One suction cup of a sheet lifter hangs on a soft ring, so that it gives a little and passes load to a larger cup. Its stem slides up and down in this guide.

Heights are from the plane where the stem's upward travel ends.
- The guide is held in a 12 mm plate, tapped M24 x 1.5, its underside at 8 mm. It goes in from below.
- Stem: 13.96 mm, with a 16 mm shoulder that must stop against the guide at height 0.
- Two bought plain bushes, 14 x 16 x 15 mm, pressed into H7 seats, carry the stem.
- The soft ring, 22 mm outside, 14.5 mm inside and 16 mm high, stands on the guide. The stem's head rests on it at 70 mm.
- A coil spring, 21 mm across, pushes up at height 0.
- Load: 1300 N down through the ring.
- Oil mist, no greasing. 60 a year.

The head's level less the ring's height leaves 70 - 16 = 54 mm for the guide. It is turned from 27 mm hexagon bar in free-cutting steel and zinc plated, since the bushes do the sliding.

The lowest 8 mm stay hexagonal. They take the spanner, seat against the plate and give the coil spring a flat face. Above them come a 3 mm relief and the M24 x 1.5 thread, then a plain 22 mm neck that matches the soft ring.

The bore is 16 mm H7 from the top down to the hexagon, where it narrows to 14.5 mm. That step holds the lower bush, and its underside stops the stem's 16 mm shoulder. The bushes sit at the two ends of the seat, 46 mm over all, to keep the stem upright.

The load runs down the neck into the thread. The neck is a ring of 179 mm², so 1300 N makes about 7 MPa.

The model, in FreeCAD:

```python
"""Short guide."""

import math

import FreeCAD as App
import Part
from FreeCAD import Vector

LUG_T = 12
RELIEF = 3
LEAD = 0.5
GUIDE_AF, GUIDE_HEX, GUIDE_THREAD, GUIDE_D, GUIDE_H, GUIDE_THROAT = 27, 8, 24, 22, 70, 14.5
LOAD_SPRING_H = 16  # height of the soft ring between the guide and the stem's head
BUSH_D = 16


def half_section(points):
    """Radius and height, to be revolved about z."""
    corners = [Vector(r, 0, z) for r, z in points]
    return Part.Face(Part.makePolygon(corners + corners[:1]))


def hexagon(af, z=0):
    r = af / 2 / math.cos(math.radians(30))
    corners = [Vector(r * math.cos(math.radians(60 * i)), r * math.sin(math.radians(60 * i)), z) for i in range(6)]
    return Part.Face(Part.makePolygon(corners + corners[:1]))


def threaded_end(d, shoulder, length, way):
    """Outline of a fine thread, from its shoulder through the relief to the chamfered tip."""
    r, root = d / 2, d / 2 - 1.1
    return [(root, shoulder), (root, shoulder + way * RELIEF), (r, shoulder + way * RELIEF), (r, shoulder + way * (length - 1)), (r - 1, shoulder + way * length)]


def guide_outline(height):
    return threaded_end(GUIDE_THREAD, GUIDE_HEX, LUG_T, 1) + [(GUIDE_D / 2, height - LEAD), (GUIDE_D / 2 - LEAD, height)]


height = GUIDE_H - LOAD_SPRING_H

guide = hexagon(GUIDE_AF).extrude(Vector(0, 0, GUIDE_HEX))
shank = half_section([(0, GUIDE_HEX), *guide_outline(height), (0, height)])
guide = guide.fuse(shank.revolve(Vector(0, 0, 0), Vector(0, 0, 1), 360)).removeSplitter()
guide = guide.cut(Part.makeCylinder(GUIDE_THROAT / 2, height))
guide = guide.cut(Part.makeCylinder(BUSH_D / 2, height, Vector(0, 0, GUIDE_HEX)))  # H7 seat of the two bushes
mouth = [
    e for e in guide.Edges
    if isinstance(e.Curve, Part.Circle)
    and abs(e.Curve.Center.z - height) < 1e-4
    and abs(e.Curve.Radius - BUSH_D / 2) < 1e-4
]
guide = guide.makeChamfer(LEAD, mouth)

result = guide
Part.show(result)
```
